A rover lowers a 70 g seismometer on a cord and has to leave it behind, with no motor or wire down there to let it go. Design the link between cord and instrument. It must hold while it carries weight, and free itself once the instrument stands on the ground and the cord goes slack.

Datum is the point where the 1 mm cord is knotted on. The instrument has a fixed, upright lifting ring of 2 mm wire with a 7 mm bore. Its top wire should hang about 15 mm straight below the datum, so that cord and load stay in line. On the way up, the link and the ring pass through an 18 mm round opening centred on the cord; the instrument, 30 mm across, stays below it. When stowed, the middle of a guide eye is 18.6 mm above the datum, and its underside 17.5 mm.

The load is 0.7 N hanging and about 4 N stowed, but a jammed winch can pull 108 N. Dry sand and dust. Two a year, and a spare set is not planned.

Gravity can do the releasing. The part is a flat hook with its weight on one side. I laser-cut it from 2 mm stainless 304, heavy enough at 2.5 g to swing on a slack cord.

The ring's wire rests in a 2.2 mm wide seat directly under the cord's 2 mm eye, so a load pulls the hook straight, and a lip 1.1 mm high keeps the wire in. A block beside the eye reaches 8.5 mm out, within the opening's 9 mm, and puts the centre of gravity about 2 mm to that side and 3.6 mm below the eye. Without load the hook turns about 28°, which draws the bill some 7 mm sideways, out of the ring. Hanging askew like this, the empty hook reaches 10.3 mm to one side of the cord and 11.1 mm to the other, so it does not pass the 18 mm opening and would jam the winch. I therefore ask the winch's designer to stop it by length of cord after a release, with the eye 10 mm below the opening. The top of the askew hook, 4.5 mm above the eye, then stays 5.5 mm short of it.

The shank is 2.4 mm wide and stands 2.3 mm off the line of pull. At 108 N it sees about 150 MPa, under the steel's yield. The outline's rounded corners do not spare the cord: it bears on the rims of the eye, which the laser leaves sharp. Both rims, and the top edge above them, are therefore rounded to 0.5 mm after cutting, and polished before the cord is tied on. The top edge is rounded out to 2.4 mm on the shank's side, because the cord leans 1.6 mm that way when the hook turns.

The part in FreeCAD (millimetres):

```python
"""Release hook. An off-load hook. Under load its throat hangs below the eye and the lip keeps the ring; when the cord goes slack, its weight swings the bill out. Drawn flat: the origin is the middle of the eye on one face of the sheet, y is up and x points to the weight's side."""

import FreeCAD as App
import Part
from FreeCAD import Vector

THICK = 2
RING_WIRE = 2
HOOK_L, HOOK_SHANK, HOOK_BILL, HOOK_WEIGHT = 16, 2.4, (3.2, 2.5), (2.5, 8.5, -5, 7)  # from its eye
CORD_R = 0.5  # rounding of the edges that the cord bears on, polished


def outline(points):
    """A face through points (x, y) with square corners; a third number rounds that corner."""
    corners = [Vector(p[0], p[1], 0) for p in points]
    arcs, ends = [], []
    for i, p in enumerate(points):
        corner = corners[i]
        if len(p) == 3:
            radius = p[2]
            to_last = (corners[i - 1] - corner).normalize()
            to_next = (corners[(i + 1) % len(points)] - corner).normalize()
            start, end = corner + to_last * radius, corner + to_next * radius
            inward = to_last + to_next
            middle = corner + inward * radius - inward.normalize() * radius
            arcs.append(Part.Arc(start, middle, end).toShape())
            ends.append((start, end))
        else:
            arcs.append(None)
            ends.append((corner, corner))
    edges = []
    for i, arc in enumerate(arcs):
        if arc:
            edges.append(arc)
        edges.append(Part.LineSegment(ends[i][1], ends[(i + 1) % len(ends)][0]).toShape())
    return Part.Face(Part.Wire(edges))


(inner, outer, low, high), (tip, depth), r = HOOK_WEIGHT, HOOK_BILL, RING_WIRE / 2 + 0.1
back, bottom, throat = -r - HOOK_SHANK, -HOOK_L - depth, r - HOOK_L
part = outline([(back, 3, 1), (inner, 3, 1), (inner, high, 1.5), (outer, high, 1.5), (outer, low, 2), (-r, low, 1), (-r, throat), (tip, throat), (tip, bottom, 1.5), (back, bottom, 2)]).extrude(Vector(0, 0, THICK))
part = part.cut(Part.makeCylinder(r, THICK, Vector(0, throat, 0)))
part = part.cut(Part.makeCylinder(1, THICK))
part = part.makeFillet(CORD_R, [e for e in part.Edges if len(e.Vertexes) == 1])  # both rims of the eye
# The top edge above the eye is rounded by a cut, as a fillet would run on round the outline
y = 3 - CORD_R
start, length = back + 1.1, inner - back - 2.2
for z, out in ((CORD_R, -1), (THICK - CORD_R, THICK + 1)):
    corner = Part.makeBox(length, 4 - y, abs(out - z), Vector(start, y, min(z, out)))
    corner = corner.cut(Part.makeCylinder(CORD_R, length, Vector(start, y, z), Vector(1, 0, 0)))
    part = part.cut(corner)

result = part
Part.show(result)
```
